Design the binding that keeps the sheets of a transformer's end limb from spreading. It also guides the coil as it is lowered on.

The limb is centred on x = y = 0. Its sheets are 115, 105, 95, 85, 75 and 60 mm wide in x, in packets reaching 110, 155, 175, 190, 200 and 215 mm over all in y. On each y face a pack 32 mm wide brings the surface out to y = ±113.5. The yokes leave 365 mm of limb free.

The coil bore is 126 x 240 mm with semicircular ends, and 2 mm of oil must remain everywhere. Any closed metal ring here would see 7.8 V and short it. The binding goes on with the core lying flat, after stacking, and lives in oil at up to 105 °C. It is needed on 1,000 limbs a year.

A steel band would be a shorted turn, so the binding is glass tape, wound in place under tension with its ends glued. Pulled tight, it spans from corner to corner of the stepped packets and over the face packs, a convex outline with no hollow for the tape to be drawn into.

The tape is 0.8 mm thick and climbs 26 mm a turn, with each turn lapping the last by 4 mm. Twelve turns make 312 mm, which covers most of the limb and leaves 53 mm in all for working near the yokes.

Only the laps are double, 1.6 mm thick. Across them the limb measures 118.2 x 230.2 mm. That leaves 3.9 mm to the bore at the sides, 4.9 mm at the ends and 2.6 mm at the tightest shoulder. A full second layer would put the greater thickness everywhere.

The part in build123d (millimetres):

```python
"""Outer binding."""

from build123d import *

PACKETS = [(115, 110), (105, 155), (95, 175), (85, 190), (75, 200), (60, 215)]  # sheet width, depth over the packets
CORE_W, CORE_D = PACKETS[0][0], PACKETS[-1][1]
STRIP_W, STRIP_T = 32, 1
TAPE_T, TAPE_PITCH, TAPE_LAP = 0.8, 26, 4
OUTER_TAPE_H = 312
PLATE_T = 4
BOARD_T = STRIP_T + PLATE_T
WEB_Y = CORE_D / 2 + BOARD_T
SIDES = (-1, 1)
height = OUTER_TAPE_H

quarter = [(w / 2, d / 2) for w, d in PACKETS] + [(STRIP_W / 2, WEB_Y + STRIP_T)]
half = [(x, -y) for x, y in reversed(quarter)] + quarter
with BuildSketch() as limb:
    Polygon(*half, *[(-x, -y) for x, y in half], align=None)
reach, climb = WEB_Y + STRIP_T + 2 * TAPE_T, TAPE_PITCH / 2
with BuildPart() as tape:
    for side in SIDES:  # the laps climb half a pitch along each side
        with BuildSketch(Plane.YZ):
            with Locations(*[(0, turn * TAPE_PITCH + side * climb / 2) for turn in range(1, height // TAPE_PITCH)]):
                lift = side * climb / 2
                Polygon((-reach, -lift), (reach, lift), (reach, lift + TAPE_LAP), (-reach, TAPE_LAP - lift), align=None)
        extrude(amount=side * CORE_W)
    for plies, mode in ((2, Mode.INTERSECT), (1, Mode.ADD)):
        with BuildSketch():
            offset(limb.sketch, plies * TAPE_T, kind=Kind.INTERSECTION)
        extrude(amount=height, mode=mode)
    extrude(limb.sketch, height, mode=Mode.SUBTRACT)

result = tape.part
```
